An air cylinder that swings the frame of a sprue picker pushes back against this post, which stands on a 10 mm steel base plate and lets the cylinder pivot by a few degrees. The cylinder's eye is 16 mm wide with an 8 mm bore, and its middle lies 93 mm above the plate's top face; a 2 mm floor sheet on the plate leaves a 28 mm hole around the post. The cylinder's rear cap, 30 mm in diameter and in line with the eye's middle, starts 12 mm from the pivot axis. The eye pushes sideways with up to 295 N at every swing, must come off for service, and the yearly need is 300.

With 295 N acting 93 mm up, the foot sees 27 N m and the pin a short bending load.

The post is turned from 22 mm hexagon bar in C45. The hexagon fits the 28 mm hole, since it measures 25.4 mm over its corners, and gives a spanner hold while the M10 screw from below is tightened into the foot. The thread is 19 mm deep.

The hexagon ends 75 mm up; a 16 mm round neck rises to 85 mm and forms the shoulder that the eye rests on. The cylinder's cap reaches down to 78 mm, so it passes 3 mm over the hexagon and 4 mm from the neck. The pin is 7.95 mm. The load acts 8 mm above its root: 295 × 8 / 49 mm³ = 48 N/mm², low for C45. A groove 0.8 mm wide and 6 mm in diameter, 0.3 mm above the eye, takes a snap-on clip, so the cylinder lifts off without loosening the post.

CAD program (CadQuery, mm):

```python
"""Pivot post. Carries the swing cylinder's eye."""

import math

import cadquery as cq

BASE_T = 10
SWING_Z = 103
EYE_W, EYE_PIN = 16, 8


def tap(body, m, depth, pitch):
    """A blind thread, drilled three pitches deeper."""
    thread = cq.Workplane("XY").circle(m / 2).extrude(depth)
    core = cq.Workplane("XY").circle((m - pitch) / 2).extrude(depth + 3 * pitch)
    return body.cut(thread).cut(core)


def hexagon(flats, start, end):
    return (
        cq.Workplane("XY")
        .workplane(offset=start)
        .polygon(6, flats / math.cos(math.pi / 6))
        .extrude(end - start)
    )


def turned(profile):
    """A body of revolution about z through (diameter, z)."""
    return (
        cq.Workplane("XZ")
        .polyline([(d / 2, z) for d, z in profile])
        .close()
        .revolve(360, (0, 0), (0, 1))
    )


top, pin = SWING_Z - EYE_W / 2 - BASE_T, EYE_PIN - 0.05
clip = top + EYE_W + 0.3

part = hexagon(22, 0, top - 10)
part = part.union(
    turned([(0, 0), (16, 0), (16, top), (pin, top), (pin, clip), (6, clip), (6, clip + 0.8),
            (pin, clip + 0.8), (pin, clip + 3), (pin - 1, clip + 3.5), (0, clip + 3.5)])
)
part = tap(part, 10, 19, 1.5)

result = part
```
